This part hangs a drone's camera gimbal from the hull through four rubber dampers. The gimbal must come off for service by loosening two screws only.

Datum is the gimbal's vertical axis, with y toward the tail. The dampers snap into 9 mm holes in 1.5 mm sheet, at x ±60, y ±28. Two fixed studs stand at x ±24, y 8: each has a 9 mm head and a 5 mm waist, which leaves a 1.7 mm slot under a collar. Two M3 threads in the hull lie at x ±30, y 70. A plug 12 mm in diameter hangs down at x 0, y 74 and must stay reachable. A safety tether ties on near x −38, y −19.

A 1 m/s landing puts about 20 N on each damper, and the van shakes the part for hours every day. One per aircraft, 100 a year.

Dampers and studs both call for 1.5 mm sheet, so the part is a flat plate, laser cut from 6061-T6 and anodised.

Two keyholes make it removable. Their 9.6 mm entries pass the stud heads, and the plate then slides 7 mm into 5.2 mm slots. Two screws at the rear stop it sliding back.

A 15 mm wide arm runs to each damper and ends in an ear of 11 mm radius. In a landing the longest arm sees 20 N × 38 mm / 5.6 mm³ = 135 MPa, about half the yield. Daily shaking is the harder case for life, so the arms leave the hub in 8 mm radii.

Behind the studs the plate is a fork with two 10 mm legs. The 50 mm gap between them leaves the plug free to reach. A 2 mm hole takes the tether.

The part in build123d (millimetres):

```python
"""Hanger plate."""

import math
from build123d import *

PLATE_T = 1.5
CLEAR = {2: 2.4, 2.2: 2.6, 2.5: 2.9, 2.9: 3.4, 3: 3.4, 4: 4.3}  # clearance holes
GIMBAL_Y = -172
HANGER_STUD_AT = (24, -164)
HANGER_SCREW_AT = (30, -102)
STUD_D = 5
STUD_HEAD = 9
KEYHOLE = 7
TETHER = (-38, -19)
DAMPERS = (120, 56)
DAMPER_NECK = 9
DAMPER_EAR = 11
DAMPER_ROOT_R = 8  # where the arms leave the hub


def grid(dx, dy, x=0, y=0):
    return [(x + i * dx / 2, y + j * dy / 2) for j in (-1, 1) for i in (-1, 1)]


HANGER_STUDS, HANGER_LOCKS = ([(-x, y), (x, y)] for x, y in (HANGER_STUD_AT, HANGER_SCREW_AT))
CUT = Mode.SUBTRACT


def rounds(d, z0, z1, points=((0, 0),), mode=Mode.ADD, plane=Plane.XY):
    """Bosses or holes from z0 to z1."""
    with BuildSketch(plane.offset(z0)) as sketch:
        with Locations(*points):
            Circle(d / 2)
    extrude(sketch.sketch, z1 - z0, mode=mode)


def holes(d, z0, z1, points=((0, 0),), plane=Plane.XY):
    rounds(d, z0, z1, points, CUT, plane)


def blocks(w, h, z0, z1, points=((0, 0),), r=0, mode=Mode.ADD, plane=Plane.XY):
    """Pads or pockets from z0 to z1, with corners of radius r."""
    with BuildSketch(plane.offset(z0)) as sketch:
        with Locations(*points):
            RectangleRounded(w, h, r) if r else Rectangle(w, h)
    extrude(sketch.sketch, z1 - z0, mode=mode)


def damper_plate(boss):
    """A hub with an arm to each damper."""
    with BuildSketch() as sketch:
        add(boss)
        for x, y in grid(*DAMPERS):
            with Locations((x / 2, y / 2)):
                Rectangle(math.hypot(x, y), 15, rotation=math.degrees(math.atan2(y, x)))
            with Locations((x, y)):
                Circle(DAMPER_EAR)
        fillet([v for v in sketch.vertices() if abs(v.X) < DAMPERS[0] / 3 and 1 < abs(v.Y) < DAMPERS[1] / 2], DAMPER_ROOT_R)
    extrude(sketch.sketch, PLATE_T)
    holes(DAMPER_NECK, 0, PLATE_T, grid(*DAMPERS))
    holes(2, 0, PLATE_T, [TETHER])


studs, locks = ([(x, y - GIMBAL_Y) for x, y in points] for points in (HANGER_STUDS, HANGER_LOCKS))
half, rear = locks[1][0] + 5, locks[1][1] + 5
boss = Pos(0, rear / 2 - 6) * RectangleRounded(2 * half, rear + 12, 3)
with BuildPart() as plate:
    damper_plate(boss)
    blocks(2 * half - 20, 100, 0, PLATE_T, [(0, rear)], 8, CUT)
    holes(CLEAR[3], 0, PLATE_T, locks)
    blocks(STUD_D + 0.2, STUD_D + 0.2 + KEYHOLE, 0, PLATE_T, [(x, y + KEYHOLE / 2) for x, y in studs], STUD_D / 2, CUT)
    holes(STUD_HEAD + 0.6, 0, PLATE_T, [(x, y + KEYHOLE) for x, y in studs])

result = plate.part
```
